An adapter that centres a fast motor on a blower's lid. Datum: the motor's axis and the lid's top face.

- Motor above: flange 98 mm across, pilot 70 mm across and 2.5 mm long, four M6 threads 9.5 mm deep on an 85 mm circle at 45°. Mass 1.7 kg, peak torque 1.3 N m, 16,500 rpm.
- Lid below: steel, 5 mm thick, with a 100 mm hole and four M5 threads at radius 68 mm, at ±18° and 180 ±18°.
- The wheel's hub, 36 mm across, turns through the middle, up to the motor's face.
- The wheel has 1 mm of running clearance; this part may add no more than 0.2 mm of offset to the lid.
- The M5 screws must be reachable from above with the motor in place. The M6 screws go in from below.
- Keep the mass low: it sits high in a tall cabinet.
- 600 a year.

Two pilots must share one axis, which makes this a lathe part. It is a slice of 6061 bar, with the 70 mm bore and the 99.7 mm spigot turned in the same chucking. The spigot has 0.15 mm of play each way in the lid's hole, inside the 0.2 mm allowed.

The flange is 168 mm across and 4 mm thick, and the spigot reaches 3 mm into the lid. The M5 holes at radius 68 mm lie well outside the motor's flange, which ends at 49 mm, so a key reaches them from above.

Under the M6 screws the plate is 7 mm thick, so a 16 mm screw enters the motor by 9 mm, just short of the thread's end. The bore runs right through: its upper end takes the motor's pilot, and the rest clears the hub.

In aluminium it weighs about 0.23 kg; in steel it would be 0.66 kg. Edges at both pilots are chamfered 0.5 mm to lead in.

The model, in build123d:

```python
"""Motor plate."""

from math import cos, radians, sin
from build123d import *

DECK = 3
CLEAR = {3: 3.4, 4: 4.5, 5: 5.5, 6: 6.6}  # ISO 273 clearance holes
PLATE_D, PLATE_T, PLATE_PILOT, PILOT_PLAY, LEAD_IN = 168, 4, 100, 0.3, 0.5
PLATE_SCREWS = [(68 * cos(radians(a)), 68 * sin(radians(a))) for a in (-18, 18, 162, 198)]
MOTOR_PILOT = 70
MOTOR_CIRCLE = 85
MOTOR_SCREWS = [(MOTOR_CIRCLE / 2 * cos(radians(a)), MOTOR_CIRCLE / 2 * sin(radians(a))) for a in range(45, 360, 90)]
STANDING, HANGING = (Align.CENTER, Align.CENTER, Align.MIN), (Align.CENTER, Align.CENTER, Align.MAX)

with BuildPart() as plate:
    Cylinder(PLATE_D / 2, PLATE_T, align=STANDING)
    Cylinder((PLATE_PILOT - PILOT_PLAY) / 2, DECK, align=HANGING)
    Hole(MOTOR_PILOT / 2)
    levels = plate.edges().filter_by(GeomType.CIRCLE).group_by(Axis.Z)
    chamfer(levels[0] + levels[-1], LEAD_IN)
    with Locations(*PLATE_SCREWS):
        Hole(CLEAR[5] / 2)
    with Locations(*MOTOR_SCREWS):
        Hole(CLEAR[6] / 2)

result = plate.part
```
